This part holds the video antenna at the tail of a small quadcopter. Datum: craft's centre and floor, tail towards +y, mm.
- Neighbour: a plate from z 23.5 to 26 that ends at y 72.5. A 3.5 mm standoff stands under it at (0, 59.7), with an M2 screw from above.
- Battery leads of 2.3 mm pass through the plate at (±6.3, 66), in bushes with 4.4 mm flanges underneath.
- The antenna's thin lead comes up through a notch in the plate at (0, 68.3), open to the rear.
- Antenna: rubber sheath of 5 mm diameter, 8 mm of it free to be gripped. It should stand about upright when the craft flies 35 to 40° nose-down.
- Some owners fit a receiver with two wire aerials, which need 2 mm holes beside the antenna.
- It sees vibration and light crashes, and may reach back to y 90.
- Yearly need: 3,000.

The plate's edge offers a simple hold: one tongue above and one below, joined by a block behind, slide on from the rear. The standoff goes in only after that, from below, through a closed 3.9 mm hole in the lower tongue. A single M2 screw into the standoff then locks the part. The tongues stand 2.8 mm apart on the 2.5 mm plate. Both are hollowed at the sides for the battery leads and opened in the middle for the antenna lead.

The mast leans back 37°, so nose-down flight brings the antenna upright. Its bore is 4.8 mm for the 5 mm sheath. The rubber gives by 0.2 mm and holds by friction, and a flared mouth starts it. Below the 8 mm grip the bore narrows to 3.2 mm for the lead, which leaves a step for the sheath to stop on.

Two side tubes with 2 mm bores take the wire aerials. The bores end blind after 8.8 mm, so on their own they would let no aerial come up from its receiver. Each tube therefore has a 2.4 mm hole from the front, at x ±4.7 and z 30 and running back to y 75, which lets the aerial into the bore just above the upper tongue. The hole is 0.4 mm wider than the bore, to ease the aerial's turn upwards. Leaning tubes on flat tongues suit printing in PETG, with supports. The block also carries two cross-drilled lugs.

The model, in CadQuery:

```python
"""Tail holder."""

import math
import cadquery as cq

DUCT_H = 8.5
STANDOFF_L, STANDOFF_D = 15, 3.5
PLATE_T = 2.5
PLATE_Z = DUCT_H + STANDOFF_L
DECK_Z = PLATE_Z + PLATE_T
TAIL_POST_Y = 59.7
M2_PRINTED = 2.4
BUTTON_D = 3.5
PRINT_PLAY = 0.4
TAIL_EDGE_Y, TAIL_NOTCH_R, COAX_Y = 72.5, 2.2, 68.3
LEAD_X = 6.3
LEAD_Y = 66
TONGUE_T, LOWER_TONGUE_T, TONGUE_R, TAIL_SCREW_SEAT = 2.6, 3.8, 4.3, 1.6
TONGUE_SLOT_Y, TONGUE_SLOT_W = 63.3, 4
TAIL_HALF, TAIL_BLOCK_Y, TAIL_LUG_Y, TAIL_LUG_W, TAIL_Z, TAIL_H = 10, 77, 81.3, 5, 19.4, 7.2
MAST_Y, MAST_Z, MAST_LEAN, MAST_D = 77.9, 37, 37, 7.6
MAST = cq.Plane(
    origin=(0, MAST_Y, MAST_Z),
    xDir=(1, 0, 0),
    normal=(0, math.sin(math.radians(MAST_LEAN)), math.cos(math.radians(MAST_LEAN))),
)
ANTENNA_D = 5
ANTENNA_GRIP = 8
ANTENNA_SQUEEZE, MAST_LEAD_IN = 0.2, 0.5  # its rubber sheath gives
SIDE_TUBE_X, SIDE_TUBE_Y, SIDE_TUBE_D = 4.7, 2, 4
AERIAL_ENTRY_D, AERIAL_ENTRY_Y, AERIAL_ENTRY_Z = 2.4, 75, 30  # wider than the side bores, to ease the turn


def belt(workplane, circles):
    """Draws a belt that runs anticlockwise round circles (x, y, r): r < 0 is a hollow, r = 0 a sharp corner."""
    runs = []
    for (x0, y0, r0), (x1, y1, r1) in zip(circles, circles[1:] + circles[:1]):
        heading = math.atan2(y1 - y0, x1 - x0) - math.asin((r1 - r0) / math.hypot(x1 - x0, y1 - y0))
        right_x, right_y = math.sin(heading), -math.cos(heading)
        runs.append(((x0 + right_x * r0, y0 + right_y * r0), (x1 + right_x * r1, y1 + right_y * r1)))
    workplane = workplane.moveTo(*runs[0][0])
    for (_, end), (following, _) in zip(runs, runs[1:] + runs[:1]):
        workplane = workplane.lineTo(*end)
        if math.dist(end, following) > 1e-6:
            workplane = workplane.tangentArcPoint(following, relative=False)
    return workplane.close()


def mirrored(half):
    """The circles of a left half, front to rear, followed by their mirror images."""
    return half + [(-x, y, r) for x, y, r in reversed(half) if x]


def across_x(circles, half, x=0.0):
    """A side profile in y and z, as a solid that reaches half to each side of x."""
    return belt(cq.Workplane("YZ", origin=(x - half, 0, 0)), circles).extrude(2 * half)


front = TAIL_EDGE_Y + PRINT_PLAY
side_tubes = [(SIDE_TUBE_X, SIDE_TUBE_Y), (-SIDE_TUBE_X, SIDE_TUBE_Y)]

# Tubes for the video antenna and for two receiver antennas
holder = cq.Workplane(MAST).circle(MAST_D / 2).extrude(-18)
tube = cq.Sketch().rect(SIDE_TUBE_D, SIDE_TUBE_D).vertices().fillet(1.4).reset()
tube_plane = cq.Workplane(MAST).workplane(offset=-1.2)
for x, y in side_tubes:
    holder = holder.union(tube_plane.placeSketch(tube.moved(cq.Location(cq.Vector(x, y, 0)))).extrude(-15))
holder = holder.union(
    tube_plane.center(0, SIDE_TUBE_Y - 0.4).rect(2 * SIDE_TUBE_X, SIDE_TUBE_D - 1.6).extrude(-15)
)
holder = holder.cut(cq.Workplane("XY").box(100, 300, DECK_Z, centered=(True, True, False)))

# Tongues above and below the plate, each with an opening for the antenna's lead, and the block behind them
tongue = belt(
    cq.Workplane("XY", origin=(0, 0, DECK_Z)),
    mirrored([(0, TAIL_POST_Y, TONGUE_R), (8.3, LEAD_Y, -4), (7, 74, 0)]),
)
tongue = belt(tongue, [(0, TONGUE_SLOT_Y + 0.6, 0.6), (0, COAX_Y, TAIL_NOTCH_R)]).extrude(TONGUE_T)
lower_tongue = belt(
    cq.Workplane("XY", origin=(0, 0, TAIL_Z)),
    mirrored([(0, TAIL_POST_Y, 3.7), (LEAD_X, LEAD_Y + 0.6, -2.7), (TAIL_HALF, 74, 0)]),
)
lower_tongue = belt(
    lower_tongue,
    [(0, y, TONGUE_SLOT_W / 2) for y in (TONGUE_SLOT_Y + TONGUE_SLOT_W / 2, COAX_Y)],
).extrude(LOWER_TONGUE_T)
block = cq.Workplane("XY", origin=(0, front, TAIL_Z)).box(
    2 * TAIL_HALF, TAIL_BLOCK_Y - front, TAIL_H, centered=(True, False, False)
)
holder = holder.union(tongue).union(block).union(lower_tongue)
lug = [
    (TAIL_BLOCK_Y, TAIL_Z, 0),
    (TAIL_LUG_Y - 1.2, TAIL_Z + 1.2, 1.2),
    (TAIL_LUG_Y - 1.2, TAIL_Z + TAIL_H - 1.2, 1.2),
    (TAIL_BLOCK_Y, TAIL_Z + TAIL_H, 0),
]
for side in (1, -1):
    holder = holder.union(across_x(lug, TAIL_LUG_W / 2, side * (TAIL_HALF - TAIL_LUG_W / 2)))
holder = holder.cut(
    cq.Workplane("YZ", origin=(0, TAIL_LUG_Y - 2.7, TAIL_Z + TAIL_H / 2))
    .circle(1.1)
    .extrude(1.5 * TAIL_HALF, both=True)
)

# Bores
bore_r = (ANTENNA_D - ANTENNA_SQUEEZE) / 2
lead_in = cq.Solid.makeCone(
    bore_r + MAST_LEAD_IN,
    bore_r + MAST_LEAD_IN - 3 * MAST_LEAD_IN * math.tan(math.radians(30)),
    3 * MAST_LEAD_IN,
    pnt=MAST.origin,
    dir=MAST.zDir * -1,
)
holder = (
    holder.cut(cq.Workplane(MAST).circle(bore_r).extrude(-ANTENNA_GRIP))
    .cut(cq.Workplane(obj=lead_in))
    .cut(cq.Workplane(MAST).circle(1.6).extrude(-15.5))
    .cut(cq.Workplane(MAST).pushPoints(side_tubes).circle(1).extrude(-10))
)
# The wire aerials' way from the front into the side bores, which end blind
holder = holder.cut(
    cq.Workplane("XZ", origin=(0, AERIAL_ENTRY_Y, 0))
    .pushPoints([(SIDE_TUBE_X, AERIAL_ENTRY_Z), (-SIDE_TUBE_X, AERIAL_ENTRY_Z)])
    .circle(AERIAL_ENTRY_D / 2)
    .extrude(10)
)
holder = holder.cut(
    cq.Workplane("XY", origin=(0, TAIL_POST_Y, PLATE_Z)).circle((STANDOFF_D + PRINT_PLAY) / 2).extrude(-10)
)
holder = (
    holder.copyWorkplane(cq.Workplane("XY", origin=(0, 0, DECK_Z + TONGUE_T)))
    .pushPoints([(0, TAIL_POST_Y)])
    .cboreHole(M2_PRINTED, BUTTON_D + 0.6, TONGUE_T - TAIL_SCREW_SEAT, TONGUE_T)
)

result = holder
```
